- Job: a finger switches a small DC breaker on and off with it, 40° either way from straight ahead; down is off.
- Datum: the axle, with the handle in mid swing.
- It turns on a fixed plastic post, 5 mm thick where the return spring sits, then 4.1 mm, narrowing to 3.95 mm at the end.
- Case cheeks stand 11 mm apart. The case front lies 2.7 mm ahead of the axle, with an opening 12.6 mm high.
- A 1.5 mm wire link hooks in 4.4 mm from the axle, 52° above the rearward line, and loads it with up to 32 N.
- A fixed stop stands behind the axle, on one side only. Its flanks touch a circle of 3.25 mm radius at 70° above and below the rearward line.
- On the same side a return spring, 6.4 mm across, surrounds the post and needs a place for its leg.
- Off, a 1 mm sealing wire parallel to the axle, 5.4 mm ahead of it, must block the handle.
- Finger load 20 N; live parts behind. 1,000,000 a year.

A finger touches this part and live metal lies behind it, so it is solid insulation: PA6-GF30 V0, injection moulded with all holes along the axle.

A drum of 12 mm diameter fills the opening in every position. At 10.6 mm wide it leaves 0.2 mm to each cheek. The paddle reaches 12.5 mm from the axle, nearly three times the link's 4.4 mm, which keeps the finger force down.

The drum is hollow on both sides of a 1.3 mm web. One side houses the spring, the other the link. Its back is open, and the two rim ends lie on the 3.25 mm circle at 110°, so they meet the stop's flanks after exactly 40° each way. One rim end also takes the spring's leg.

A slot through the paddle leaves walls of about 1 mm instead of a thick lump that would sink. A groove in the rim lines up with the sealing wire only when the handle is off.

The part in build123d (millimetres):

```python
"""Handle. Drawn in mid swing, the paddle toward -X."""

from math import cos, radians, sin, tan
from build123d import *

def polar(centre, radius, angle):
    return centre[0] + radius * cos(radians(angle)), centre[1] + radius * sin(radians(angle))


SEAL_R = 5.4
DRAFT = 0.6
DRUM_R = 6
DRUM_Z = 5.3
SWING = 80
PADDLE_R, PADDLE_T, PADDLE_W = 12.5, 3.8, 9.8
RIM_END, RIM_ANGLE = 3.25, 110  # the ends of the drum's open back, which meet its stop
JOURNAL_D = 4
DRUM_WEB = -1.3
CRANK_R, CRANK_ANGLE = 4.4, 92  # angle with the handle off; with it on, the link stands 26 degrees out of line with the crank, past dead centre
EYE_Z = 2.5
LINK_D = 1.5
PLAY = 0.1
CUT, STANDING = Mode.SUBTRACT, (Align.CENTER, Align.CENTER, Align.MIN)


def outline(corners):
    """A face through corners (x, y) or (x, y, radius)."""
    with BuildSketch() as sketch:
        Polygon(*[corner[:2] for corner in corners], align=None)
        for x, y, *radius in corners:
            if radius:
                fillet(sketch.vertices().sort_by_distance((x, y, 0))[0], *radius)
    return sketch.face()


def drafted(face, z0, z1, mode=Mode.ADD, angle=DRAFT):
    """Extrudes a face from z0 to z1, narrowing by the mould's draft."""
    solid = Solid.extrude(Pos(Z=z0) * face, (0, 0, z1 - z0))
    sides = solid.faces().filter_by(Plane.XY, reverse=True)
    add(solid.draft(sides, Plane((0, 0, z0), z_dir=(0, 0, z1 - z0)), angle), mode=mode)


def rectangle(x0, x1, y0, y1):
    return outline([(x0, y0), (x1, y0), (x1, y1), (x0, y1)])


def block(x0, x1, y0, y1, z0, z1, mode=Mode.ADD, angle=DRAFT):
    drafted(rectangle(x0, x1, y0, y1), z0, z1, mode, angle)


def post(at, d, z0, z1, mode=Mode.ADD):
    with Locations(Plane((*at, (z0 + z1) / 2), z_dir=(0, 0, z1 - z0))):
        Cone(d / 2, d / 2 - abs(z1 - z0) * tan(radians(DRAFT)), abs(z1 - z0), mode=mode)


def rod(at, d, z0, z1, mode=Mode.ADD):
    with Locations((*at, z0)):
        Cylinder(d / 2, z1 - z0, align=STANDING, mode=mode)


def bore(at, d, z0, z1):
    rod(at, d, z0, z1, CUT)


with BuildPart() as paddle:
    block(-PADDLE_R, -4.5, -PADDLE_T / 2, PADDLE_T / 2, 0, PADDLE_W / 2)
    fillet(paddle.edges().group_by(Axis.Z)[-1].sort_by(Axis.X)[0], 1.8)
    fillet([e for e in paddle.edges() if abs(e.center().Y) > 1 and e.center().Z > 0.1 and e.center().X < -5], 0.5)
    mirror(about=Plane.XY)
rim_end = [polar(polar((0, 0), RIM_END, RIM_ANGLE), reach, RIM_ANGLE - 90) for reach in (0, 9)]
with BuildSketch() as hollow:
    Circle(3.9)
    add(outline(rim_end + [(x, -y) for x, y in reversed(rim_end)]))
crank = polar((0, 0), CRANK_R, CRANK_ANGLE - SWING / 2)
with BuildPart() as handle:
    add(paddle.part)
    for end, web in ((DRUM_Z, 0), (-DRUM_Z, DRUM_WEB)):
        post((0, 0), 2 * DRUM_R, 0, end)
        drafted(hollow.face(), end, web, CUT)
        block(1.2 - PADDLE_R, -DRUM_R - 0.2, -0.85, 0.85, end, 0, CUT)
        drafted(Rot(Z=-SWING / 2) * outline([(-7, 0.9), (0.6 - SEAL_R, 0.7, 0.6), (0.6 - SEAL_R, -0.7, 0.6), (-7, -0.9)]), end, 0, CUT)
    drafted(Rot(Z=16) * outline([*rim_end, (DRUM_R, 0)]), DRUM_Z, EYE_Z, CUT)  # room for the link
    post((0, 0), JOURNAL_D + 1.9, 0, DRUM_Z)
    post(crank, 3.15, 0, EYE_Z)
    bore(crank, LINK_D + PLAY, -DRUM_Z, DRUM_Z)
    post((0, 0), JOURNAL_D + 0.25, DRUM_WEB, DRUM_Z, CUT)

result = handle.part
```
